A barrel lock sits deep in a round steel head on an outdoor meter cover. This part closes the head over the keyhole and is pinned there by a seal. Heights are measured from the head's rim.

- Head: 18.6 mm outside, 16.7 mm mouth, both edges chamfered 0.2 mm.
- Groove in the mouth: starts at -8.5 mm with a flank 30 degrees to the axis, 17.7 mm across down to -11.8 mm, then narrows at 45 degrees.
- Two opposite slots in the head: -3.1 to -4.9 mm, 8.1 mm long at the mouth.
- Lock head: its top at -12.5 mm.
- Seal: flat hasp up to 1.0 x 7 mm, straight across.
- Goes in and out by hand with 5 to 30 N, and turns to any angle.
- Stands at most 7 mm above the rim.
- Forcing it must leave visible damage.
- Sun, rain, -30 to 60 °C.
- Quantity: 50,000 a year.

It has to flex on entry, turn freely and show damage, which suits a moulded cap in UV-stabilised PP. Two slides form the outside of the skirt with its beads and windows.

The 12 mm skirt stops 0.5 mm above the lock. Its wall is about 0.8 mm at the two beads, which measure 17.4 mm across, so the mouth presses each in 0.35 mm. The skirt goes oval at about 1% strain and springs round in the groove. The beads' upper flanks match the groove's 30 degrees with 0.03 mm of press, which draws the cap down. Their crests are 1.9 mm long, too long to drop into a 1.8 mm slot.

Two 8 x 1.4 mm windows, set a quarter turn from the beads, leave a 1.3 mm high passage for the hasp. A 17.8 mm shoulder, 0.3 mm high, seats on the rim and leaves a fingernail gap under the 18.5 mm disc. The disc is cored to a 1.2 mm crown. Hand force and behaviour in frost are still to be tested.

The model, in OpenSCAD:

```openscad
// Cap.

$fn = 96;
eps = 0.01;

MOUTH_D = 16.7;  // takes the cap
CATCH_DEPTH = 8.5;
CATCH_ANGLE = 30;
CAP_D = 18.5;
CAP_H = 4.3;
CAP_EDGE = 0.3;
SHOULDER_D = 17.8;  // shuts the mouth and leaves a gap under the disc for a fingernail
SHOULDER_H = 0.3;
SKIRT_D = 16.2;
SKIRT_DRAFT = 1;
DRAFT = 0.5;
SKIRT_L = 12;
ROOM_D = 14.3;
CROWN_T = 1.2;
CROWN_R = 0.6;
WINDOW_L = 8;
WINDOW_H = 1.4;
WINDOW_Z = -3.7;
BEAD_D = 17.4;  // the crest is too long to drop into a seal slot
BEAD_L = 1.9;
BEAD_ARC = 15;
BEAD_LEAD = 25;
BEAD_PRELOAD = 0.03;  // each bead's flank presses on the groove's and draws the cap onto the rim
BEAD_Z = -CATCH_DEPTH - ((BEAD_D - MOUTH_D) / 2 - BEAD_PRELOAD) / tan(CATCH_ANGLE);  // top of the crest

root = (SKIRT_D + ROOM_D) / 4;
crest = BEAD_D / 2;

// Points of an arc about c, from angle a to angle b
function arc(c, r, a, b, n = 24) =
    [for (i = [0:n]) c + r * [cos(a + (b - a) * i / n), sin(a + (b - a) * i / n)]];

// The rounded top edge of a drafted plug that has diameter d at z0 and ends at z1
function top_edge(d, z0, z1, r) =
    arc([d / 2 - (z1 - r - z0) * tan(DRAFT) - r / cos(DRAFT), z1 - r], r, DRAFT, 90);

// The hollow of the cap.
module cap_room() {
    top = CAP_H - CROWN_T;
    rotate_extrude()
        polygon(concat(
            [[0, -SKIRT_L - eps], [ROOM_D / 2, -SKIRT_L - eps], [ROOM_D / 2, -SKIRT_L]],
            top_edge(ROOM_D, -SKIRT_L, top, CROWN_R),
            [[0, top]]
        ));
}

// Disc, shoulder and skirt
module body() {
    rotate_extrude()
        polygon(concat(
            [[0, -SKIRT_L], [SKIRT_D / 2 - SKIRT_L * tan(SKIRT_DRAFT), -SKIRT_L]],
            arc([SKIRT_D / 2 - CAP_EDGE * tan(SKIRT_DRAFT) + CAP_EDGE / cos(SKIRT_DRAFT), -CAP_EDGE],
                CAP_EDGE, 180 - SKIRT_DRAFT, 90),
            [[SHOULDER_D / 2, 0], [SHOULDER_D / 2, SHOULDER_H], [CAP_D / 2, SHOULDER_H]],
            top_edge(CAP_D, SHOULDER_H, CAP_H, CAP_EDGE),
            [[0, CAP_H]]
        ));
}

module bead() {
    rotate([0, 0, -BEAD_ARC / 2])
        rotate_extrude(angle = BEAD_ARC)
            polygon([
                [crest, BEAD_Z - BEAD_L],
                [crest, BEAD_Z],
                [root, BEAD_Z + (crest - root) / tan(CATCH_ANGLE)],
                [root, -SKIRT_L],
                [crest - (SKIRT_L + BEAD_Z - BEAD_L) * tan(BEAD_LEAD), -SKIRT_L]
            ]);
}

difference() {
    union() {
        body();
        // Two beads: they press the skirt oval on the way in, and it springs round again in the head's groove
        for (side = [0, 180])
            rotate([0, 0, side]) bead();
    }
    cap_room();
    // Two seal windows
    translate([0, 0, WINDOW_Z])
        cube([WINDOW_L, CAP_D, WINDOW_H], center = true);
}
```
